- Keeps the cord on a small winch drum when it goes slack, and supports the drum's free end and its angle sensor.
- Datum: drum axis, z away from the gearmotor, y up.
- Drum: 34 mm across over the cord, from z -6.5 to 14.5, then an 8 mm journal to z 21.2. Bearing 8 x 16 x 5, from z 15.5 to 20.5; it must line up with the gearmotor's shaft.
- Wall: face at z -13, with a centring pocket 40.1 across and 2 deep, and M3 threads at x ±26.5. Three M6 screws with 12 mm washers lie in the wall on a 50.8 circle, at 30°, 150° and 270°.
- The cord leaves the top toward -x, between z -3 and 3.3.
- Sensor board: 23 square, its face at z 23.8, M3 holes at (-8, -8) and (8, 8).
- Load: about 100 N sideways at the bearing.
- 20 a year, inside a cover.

One bell-shaped piece can do all three jobs. Its bore is 34.8 mm, which stands 0.4 over the cord: a 2 mm cord can't leave its groove or cross another turn through that gap. A window at the top, open to z 5, lets the cord out over its whole travel.

The bearing sits 31 mm from the wall, so 100 N makes 3.1 N m, which two ears 53 mm apart take. A filament print might part at the ears, so I sinter it in PA12, built with the axis upright to keep the bores round.

I don't trust a printed seat to line up with a shaft. The seat is 16.2 mm for a 16 mm ring, and the gap is filled with epoxy while the cage is screwed home, so the bearing finds its own line. A 1 mm lip keeps it in.

A 1.8 mm spigot centres the cage in the wall, notched where the M6 washers lie. Two posts hold the sensor board at its distance.

CAD program (CadQuery, mm):

```python
"""Spool cage."""

import cadquery as cq

LEAD_IN = 0.3
M3_CLEAR = 3.4
WALL_FACE = 13
DRUM_ENDS = (-6.5, 14.5)
SPOOL_BEARING = (8, 16, 5, 10.6)  # 688
BEARING_FLOAT = 1
JOURNAL_L = 6.7
CAGE_R = (17.4, 19.9)
CAGE_NOSE_R = 13.8
CAGE_SPIGOT = 2
CAGE_SPAN = 53
CAGE_EAR = (9, 5)
CAGE_LIP = (13.5, 1)
CAGE_SLOT = (-2, 13.5, 5)  # its ends ahead of the axis, above it and along it
BEDDING = 0.1
ENCODER_HOLES = [(-8, -8), (8, 8)]
ENCODER_CHIP = (4, 5, 1.6)
ENCODER_GAP = 1
MOUNT_PCD = 50.8


def turned(points):
    """A solid of revolution about Z through (radius, z) points."""
    return cq.Workplane("XZ").polyline(points).close().revolve(360, (0, 0, 0), (0, 1, 0))


WASHER = (6.4, 12, 1.6)
BEARING_AT = DRUM_ENDS[1] + BEARING_FLOAT
JOURNAL_END = DRUM_ENDS[1] + JOURNAL_L
ENCODER_AT = JOURNAL_END + ENCODER_GAP + ENCODER_CHIP[2]

(bore, outside), foot, shoulder, seat_end = CAGE_R, 0.2 - WALL_FACE - CAGE_SPIGOT, DRUM_ENDS[1] - 1, BEARING_AT + SPOOL_BEARING[2]
nose, roof = seat_end + CAGE_LIP[1], BEARING_AT - 0.2
seat_r, lip_r = SPOOL_BEARING[1] / 2 + BEDDING, CAGE_LIP[0] / 2

wall = cq.Workplane("XY", origin=(0, 0, -WALL_FACE))
ears = wall.slot2D(CAGE_SPAN + CAGE_EAR[0], CAGE_EAR[0]).extrude(CAGE_EAR[1])
shell = turned([
    (0, foot),
    (outside - LEAD_IN, foot),
    (outside, foot + LEAD_IN),
    (outside, shoulder),
    (CAGE_NOSE_R, nose),
    (0, nose),
])
posts = (
    cq.Workplane("XY", origin=(0, 0, roof))
    .pushPoints(ENCODER_HOLES)
    .circle(7 / 2)
    .extrude(ENCODER_AT - roof)
)

# the drum's room, the bearing's seat and its lip
cavity = turned([
    (0, foot),
    (bore, foot),
    (bore, shoulder),
    (bore + shoulder - roof, roof),
    (seat_r + LEAD_IN, roof),
    (seat_r, roof + LEAD_IN),
    (seat_r, seat_end),
    (lip_r, seat_end),
    (lip_r, nose),
    (0, nose),
])

# room for the gearmotor's screws
screw_room = (
    wall.polarArray(MOUNT_PCD / 2, 30, 360, 3)
    .circle((WASHER[1] + 0.6) / 2)
    .extrude(-CAGE_SPIGOT)
)

# the cord's way out
cord_slot = cq.Workplane("XY", origin=(-outside, CAGE_SLOT[1], foot)).box(
    outside + CAGE_SLOT[0], outside - CAGE_SLOT[1], CAGE_SLOT[2] - foot, centered=False
)

ear_holes = wall.rarray(CAGE_SPAN, 1, 2, 1).circle(M3_CLEAR / 2).extrude(CAGE_EAR[1])

cage = (
    ears.union(shell)
    .union(posts)
    .cut(cavity)
    .cut(screw_room)
    .cut(cord_slot)
    .cut(ear_holes)
)

# the encoder's holes, with a lead-in
cage = (
    cage.faces(">Z")
    .workplane(origin=(0, 0, ENCODER_AT))
    .pushPoints(ENCODER_HOLES)
    .cskHole(4, 4 + 2 * LEAD_IN, 90, depth=5.2)
)

result = cage
```
